Design the housing of a flowmeter's transmitter, which turns on its neck. Origin: window axis (z, forward) crosses swivel axis (y, up); x right; mm.

- Neck adapter: rim 44 x 2 from y -76.5, 40.9 across to -64, 38.9 to -53.5. O-ring 36 x 2 at -58.5. Greased groove at -69, 33 across, 6 wide: lock it there from the front against 10 Nm.
- Cover: M96 x 1.5, stopping at z 34; bore 97 for a 92 x 2 O-ring from z 35.2 to 39.5.
- Main board: 83 across, back at z 7, M3 at (-8, ±33), (34, 0). A slot 12 wide, from its left edge to round (-31, 0), clears the inner earth screw's pillar.
- Harness clip, 7 wide: M3 at (7, 22, -6).
- Glands: M20 x 1.5, facing left at (-66, ±20, 17).
- Earth screws: M4 at (-31, 0, 12) and, facing left, (-36, -50, 0).
- Nameplate: 58 x 62, right side.

Outdoors, -30 to 50 °C, IP67; 250 N push toward the back, on top; 3,000 a year.

Barrel, neck, gland bosses and inner pillars form one shell, so no joint between them can leak. At 3,000 a year a die pays for that. I cast it in A380 with barrel walls of about 4 mm, thinning to 2 mm under the nameplate, and 1.2 degrees of draft, machine the fits and threads, mask them and both earth faces, and powder coat the rest for the weather.

The neck has two bores. The O-ring, 40 mm across, passes the lock screw's hole untouched in the 41 mm bore, then is squeezed 25% in the 39 mm one.

An M8 set screw locks the heading, with its 5.5 mm dog point in the 6 mm groove. A pad 2 mm proud thickens the neck to 8 mm there, for six turns of thread. Tightened to 5 Nm it presses with about 5 Nm / (0.2 x 8 mm) = 3.1 kN. With greased friction of 0.1 at both radii it holds 3.1 kN x 0.1 x (16.5 + 20.5 mm) = 11.5 Nm, against the 10 Nm asked. At 4 Nm it would hold only 9 Nm.

The cover's O-ring lies in a 93.8 mm groove between two plain lands, clear of the thread. Webs 2.5 mm thick tie the pillars to the wall, and two cheeks stop the clip turning.

CAD program (CadQuery, mm):

```python
"""Housing."""

from math import atan2, degrees, radians, sqrt, tan
import cadquery as cq

FINE_PITCH = 1.5
CAST_STOCK = 0.5
PITCH = {3: 0.5, 4: 0.7, 8: 1.25, 20: FINE_PITCH}
NARROW_GROOVE_W = 2.6
NECK_AT = 120
NECK_D = 53
NECK_SCREW_D = 8
NECK_SCREW_Z = 7.5
PAD_R = 8
PAD_PROUD = 2
NECK_BORE, NECK_DEPTH, GUIDE_BORE, GUIDE_DEPTH, NECK_SEAT_D, NECK_LEAD = 39, 24, 41, 13, 44.5, 0.8
ADAPTER_RIM_H = 2
HEAD_AT, BARREL_R, BACK_Z, BACK_CROWN, BARREL_DRAFT = 196.5, 46, -40, 3, 1.2
NECK_L = HEAD_AT - NECK_AT
WALL, SHOULDER_R, SHOULDER_Z, MOUTH_Z, COVER_THREAD = 4, 51, 34, 48, 96
LAND_D, LAND_H, COVER_GROOVE_D, RUN_OUT_W = 96.8, 1.2, 93.8, 2.5  # two plain lands wall the O-ring in, and the thread has its own run-out
COVER_GROOVE_Z = SHOULDER_Z + LAND_H
RUN_OUT_Z = COVER_GROOVE_Z + NARROW_GROOVE_W + LAND_H
GLAND_X, GLAND_Y, GLAND_Z, GLAND_BOSS_D, GLAND_THREAD, GLAND_TAP = -66, (-20, 20), 17, 27, 20, 12  # M20 x 1.5, EN 60423
PLATE_R = 55
PLATE_SUNK = 2
POSTS, POST_D, POST_TAP, POST_DRAFT, WEB_T, WEB_SUNK = [(-8, -33), (-8, 33), (34, 0)], 7, 8.5, 1, 2.5, 3
EARTH_IN, EARTH_Z, EARTH_IN_D, EARTH_OUT, EARTH_D, EARTH_TAP = (-31, 0), 12, 8, (-36, -50), 9, 8.5
COVER_R = 52
MAIN_T = 2
MAIN_Z = 9
POST_Z = MAIN_Z - MAIN_T
CLIP_W = 7
CLIP_REACH = 7
CLIP_Y = 22
CLIP_POST_Z = -6
CLIP_PILLAR, CLIP_CHEEK_H, CLIP_PLAY = (11.5, 6), 1.5, 0.2  # two cheeks on the pillar keep the clip from turning
CLIP_POST = (CLIP_REACH, CLIP_Y)


def profile(*points):
    """A closed outline of (radius, height) points in the XZ plane."""
    return cq.Workplane("XZ").polyline(points).close()


def tube(outside, bore, length):
    return cq.Workplane("XY").circle(outside / 2).circle(bore / 2).extrude(length)


PLATE_SEAT = cq.Location((BARREL_R - PLATE_SUNK, 0, BACK_Z), (0, BARREL_DRAFT, 0)) * cq.Location((-PLATE_R, 0, 0))
NECK_FACE = cq.Location((0, -NECK_L, 0), (-90, 0, 0))
GLAND_FACES = [cq.Location((GLAND_X, y, GLAND_Z), (0, -90, 0)) for y in GLAND_Y]
EARTH_FACES = [cq.Location((*EARTH_IN, EARTH_Z)), cq.Location((*EARTH_OUT, 0), (0, -90, 0))]
PILLARS = [*[(*at, POST_Z, POST_D) for at in POSTS], (*EARTH_IN, EARTH_Z, EARTH_IN_D)]
POST_TOPS = [*[(*at, POST_Z) for at in POSTS], (*CLIP_POST, CLIP_POST_Z)]


def drafted(d, length, angle, at):
    """A round that is d across at the face and widens below it."""
    cone = cq.Solid.makeCone(d / 2 + length * tan(radians(angle)), d / 2, length, cq.Vector(0, 0, -length))
    return cq.Workplane(obj=cone.moved(at))


def tapped(d, depth, at):
    """A tapped hole below the face, drilled three pitches deeper."""
    face = cq.Workplane(cq.Plane(at))
    thread = face.circle(d / 2).extrude(-depth)
    return thread.union(face.circle((d - PITCH[d]) / 2).extrude(-(depth + 3 * PITCH[d])))


def fillet_joint(body, before, tool, radius):
    """Round the edges of the body where the tool met what was there before."""
    old = cq.Compound.makeCompound([*before.edges().vals(), *tool.edges().vals()])
    return (
        body.edges()
        .filter(lambda e: cq.Vertex.makeVertex(*e.positionAt(0.5).toTuple()).distance(old) > 1e-3)
        .fillet(radius)
    )


def join(body, tool, radius):
    return fillet_joint(body.union(tool), body, tool, radius)


def barrel(r, back, front):
    crown_r = (r**2 + BACK_CROWN**2) / (2 * BACK_CROWN)
    halfway = back - BACK_CROWN + crown_r - sqrt(crown_r**2 - (r / 2) ** 2)
    return (
        cq.Workplane("XZ")
        .moveTo(0, back - BACK_CROWN)
        .threePointArc((r / 2, halfway), (r, back))
        .lineTo(r + (front - back) * tan(radians(BARREL_DRAFT)), front)
        .lineTo(0, front)
        .close()
        .revolve(360, (0, 0, 0), (0, 1, 0))
        .rotate((0, 0, 0), (0, 0, 1), 90)
    )


def housing_room():
    room = barrel(BARREL_R - WALL, BACK_Z + WALL - 1, MOUTH_Z + 1)
    return room.edges("%CIRCLE").edges(">>Z[-2]").fillet(2)


def housing_core():
    """The room, less the webs that tie the pillars to the wall."""
    core = housing_room()
    for x, y, top in (*POST_TOPS, (*EARTH_IN, EARTH_Z)):
        flare = 2 * (top - BACK_Z) * tan(radians(POST_DRAFT))
        web = (
            cq.Workplane(cq.Plane(cq.Location((x, y, top - WEB_SUNK), (0, 0, degrees(atan2(y, x))))))
            .center(BARREL_R / 4, 0)
            .rect(BARREL_R / 2, WEB_T)
            .workplane(offset=BACK_Z - top)
            .rect(BARREL_R / 2 + flare, WEB_T + flare)
            .loft(ruled=True)
        )
        core = fillet_joint(core.cut(web), core, web, 1.2)
    return core


def neck_core():
    return drafted(NECK_BORE + 0.2, 45, -1.5, NECK_FACE * cq.Location((0, 0, -CAST_STOCK), (180, 0, 0)))


def housing_casting():
    ledge, mouth, spigot = SHOULDER_Z + CAST_STOCK, MOUTH_Z + CAST_STOCK, COVER_THREAD / 2 + CAST_STOCK
    gland_ends = [face * cq.Location((0, 0, CAST_STOCK)) for face in GLAND_FACES]

    # the flatter side carries the nameplate
    plate = cq.Solid.makeCylinder(PLATE_R, 200, cq.Vector(0, 0, -100))
    casting = barrel(BARREL_R, BACK_Z, MOUTH_Z).intersect(
        cq.Workplane(obj=plate.moved(PLATE_SEAT * cq.Location((0, 0, 0), (0, 0, 180))))
    )
    casting = casting.faces("<Z").edges().filter(lambda e: e.Center().z > BACK_Z - 1).fillet(2)

    neck = cq.Workplane(cq.Plane(NECK_FACE)).workplane(offset=-CAST_STOCK).circle(NECK_D / 2).extrude(NECK_L - 20)
    casting = join(casting, neck, 3)
    for end in gland_ends:
        casting = join(casting, drafted(GLAND_BOSS_D, 45, 1.5, end), 1.5)
    casting = casting.union(
        profile((0, ledge - 9), (BARREL_R - 1, ledge - 9), (SHOULDER_R, ledge - 3), (SHOULDER_R, ledge),
                (spigot + 0.4, ledge), (spigot, mouth), (0, mouth)).revolve(360, (0, 0, 0), (0, 1, 0))
    )

    pad = (  # round the set screw
        cq.Workplane("XY", origin=(0, -NECK_L - CAST_STOCK, NECK_D / 2 + PAD_PROUD - PAD_R))
        .moveTo(0, 0)
        .lineTo(PAD_R, 0)
        .lineTo(PAD_R, 18 - (PAD_R - 1))
        .tangentArcPoint((1, 18), relative=False)
        .lineTo(0, 18)
        .close()
        .revolve(360, (0, 0, 0), (0, 1, 0))
    )
    casting = casting.union(pad)
    casting = join(casting, drafted(EARTH_D, 16, 2, EARTH_FACES[1]), 1)

    casting = casting.cut(housing_core()).cut(neck_core())
    for end in gland_ends:
        casting = casting.cut(drafted(GLAND_THREAD - 2, 42, -1.5, end))

    for x, y, top, d in PILLARS:
        casting = join(casting, drafted(d, top - BACK_Z, POST_DRAFT, cq.Location((x, y, top))), 1)

    clip_h = CLIP_POST_Z + CLIP_CHEEK_H - BACK_Z
    flare = 2 * clip_h * tan(radians(POST_DRAFT))
    clip_pillar = (
        cq.Workplane("XY", origin=(*CLIP_POST, CLIP_POST_Z + CLIP_CHEEK_H))
        .slot2D(*CLIP_PILLAR, 90)
        .workplane(offset=-clip_h)
        .slot2D(CLIP_PILLAR[0] + flare, CLIP_PILLAR[1] + flare, 90)
        .loft(ruled=True)
    )
    casting = join(casting, clip_pillar, 1)
    seat = (CLIP_W + CLIP_PLAY) / 2
    seat_top = seat + CLIP_CHEEK_H * tan(radians(3))
    casting = casting.cut(
        cq.Workplane("YZ", origin=(*CLIP_POST, CLIP_POST_Z))
        .polyline([(-seat, 0), (seat, 0), (seat_top, CLIP_CHEEK_H), (-seat_top, CLIP_CHEEK_H)])
        .close()
        .extrude(CLIP_REACH, both=True)
    )

    for face in EARTH_FACES:
        casting = casting.cut(drafted(3, 9, -2, face))
    return casting


r, bore = COVER_THREAD / 2, NECK_BORE / 2
housing = housing_casting().cut(
    profile((0, MOUTH_Z), (r - 1, MOUTH_Z), (r, MOUTH_Z - 1), (r, RUN_OUT_Z), (LAND_D / 2, RUN_OUT_Z), (LAND_D / 2, SHOULDER_Z),
            (COVER_R, SHOULDER_Z), (COVER_R, MOUTH_Z + 1), (0, MOUTH_Z + 1)).revolve(360, (0, 0, 0), (0, 1, 0))
)
for z, width in ((COVER_GROOVE_Z, NARROW_GROOVE_W), (RUN_OUT_Z, RUN_OUT_W)):
    housing = housing.cut(tube(2 * SHOULDER_R, COVER_GROOVE_D, width).translate((0, 0, z)))

neck_bore = (
    cq.Workplane("XY", origin=(0, -NECK_L, 0))
    .moveTo(0, 0)
    .lineTo(NECK_SEAT_D / 2, 0)
    .lineTo(NECK_SEAT_D / 2, ADAPTER_RIM_H)
    .lineTo(GUIDE_BORE / 2, ADAPTER_RIM_H)
    .lineTo(GUIDE_BORE / 2, GUIDE_DEPTH)
    .lineTo(bore + NECK_LEAD, GUIDE_DEPTH)
    .lineTo(bore, GUIDE_DEPTH + NECK_LEAD / tan(radians(30)))  # leads the O-ring in
    .lineTo(bore, NECK_DEPTH)
    .lineTo(0, NECK_DEPTH)
    .close()
    .revolve(360, (0, 0, 0), (0, 1, 0))
)
housing = (
    housing.cut(cq.Workplane(cq.Plane(NECK_FACE)).circle(NECK_D).extrude(-1))
    .cut(neck_bore)
    .cut(cq.Workplane("XY", origin=(0, NECK_SCREW_Z - NECK_L, 0)).circle(NECK_SCREW_D / 2).extrude(NECK_D))
)

for face in GLAND_FACES:
    housing = housing.cut(cq.Workplane(cq.Plane(face)).circle(GLAND_BOSS_D / 2 + 1).extrude(1))
    housing = housing.cut(tapped(GLAND_THREAD, GLAND_TAP, face))
for face in EARTH_FACES:
    housing = housing.cut(tapped(4, EARTH_TAP, face))
for top in POST_TOPS:
    housing = housing.cut(tapped(3, POST_TAP, cq.Location(top)))

result = housing
```
